Stiff back for a rubber wiper on the end of a linear carriage. It also spreads the screw heads' load over a soft plastic cap and shuts in parts that lie loose in the cap's face.

Positions (x, z) from the ball screw's axis, in mm:
- Cap outline: x ±29.5, z from -16.5 to 13, with a keel to z -21 within x ±11.
- Screw: 15 mm, turning.
- M3 screws: (±21, 0), (±14, -12). Grease fitting, M3: (17, 7.5).
- Buffer with a 3 mm stem: (0, -17.5). It takes creep-speed stops.
- A thin metal strip wraps round each side edge with a 0.4 mm inside bend and is held by a 2.2 mm screw at (±26.5, -2.75).
- Rubber is bonded to its outer face.

The carriage has to stay short. 2,000 a year.

A flat plate with nine holes is laser work, and at 2,000 a year a blanking tool is not needed. DC01 sheet, 0.8 mm thick, is stiff enough between the screws and adds little length. It is phosphated black and coated with a bonding agent, so that the rubber holds.

The outline is the cap's, drawn in by 0.4 mm all round. With a full-size plate the strip's inside bend would ride on the corner and its end would not lie flat.

The centre hole is 17 mm and clears the screw by 1 mm all round, so only rubber comes near it. M3 holes are 3.4 mm, the strip's screws get 2.4, and the buffer's stem gets 3.1. The inner and outer corners of the keel are rounded to 1 mm.

The part in FreeCAD (millimetres):

```python
"""Seal plate. Steel back of an end seal. Drawn flat: y here is the brief's z.

The face at z = 0 lies on the cap, and the rubber goes on the other; the grease hole is off centre, so the faces can't be swapped.
"""

import math

import FreeCAD as App
import Part
from FreeCAD import Vector

CLEAR = {2.5: 2.9, 3: 3.4, 4: 4.5, 6: 6.6}
EDGE = 0.5
PORT_X = 17
PORT_Z = 7.5
BODY_W = 59
BAND_Z = 13
BELLY_Z = -16.5
KEEL_W, KEEL_Z, BELLY_EDGE = 22, -21, 1
CAP_SCREWS = [(side * x, z) for x, z in ((21, 0), (14, -12)) for side in (1, -1)]
CAP_BORE = 17
SEAL_PLATE_T = 0.8
SEAL_PLATE_R = 1
STRIP_R = 0.4
EAR_X = 26.5
EAR_Z = -2.75
EAR_HOLE = 2.4
BUFFER_Z = -17.5
STEM_HOLE = 3.1


def both_sides(half):
    """A symmetric outline from the corners of its right half."""
    return [*half, *((-x, z) for x, z in reversed(half))]


def corners(solid, *points):
    """The upright edges of a plate that lie at these points or at their mirror images."""
    return [e for e in solid.Edges
            if any(math.hypot(abs(e.CenterOfMass.x) - abs(x), e.CenterOfMass.y - y) < 0.01 for x, y in points)]


def block_outline(top, inset=0):
    """The outline that body, caps and seal plates share."""
    x, keel, edge = BODY_W / 2 - inset, KEEL_W / 2 - inset, BELLY_EDGE
    return both_sides([(keel, KEEL_Z + inset), (keel, BELLY_Z + inset), (x - edge, BELLY_Z + inset), (x, BELLY_Z + inset + edge),
                       (x, top - inset - EDGE), (x - EDGE, top - inset)])


def seal_plate_holes():
    """(x, z, diameter)"""
    return [(0, 0, CAP_BORE), (0, BUFFER_Z, STEM_HOLE), *((x, z, CLEAR[3]) for x, z in [*CAP_SCREWS, (PORT_X, PORT_Z)]),
            *((side * EAR_X, EAR_Z, EAR_HOLE) for side in (1, -1))]


keel = KEEL_W / 2 - STRIP_R
outline = [Vector(x, z, 0) for x, z in block_outline(BAND_Z, STRIP_R)]
plate = Part.Face(Part.makePolygon([*outline, outline[0]])).extrude(Vector(0, 0, SEAL_PLATE_T))
plate = plate.makeFillet(SEAL_PLATE_R, corners(plate, (keel, KEEL_Z + STRIP_R), (keel, BELLY_Z + STRIP_R)))
for x, z, d in seal_plate_holes():
    plate = plate.cut(Part.makeCylinder(d / 2, SEAL_PLATE_T + 2, Vector(x, z, -1)))

result = plate
Part.show(result)
```
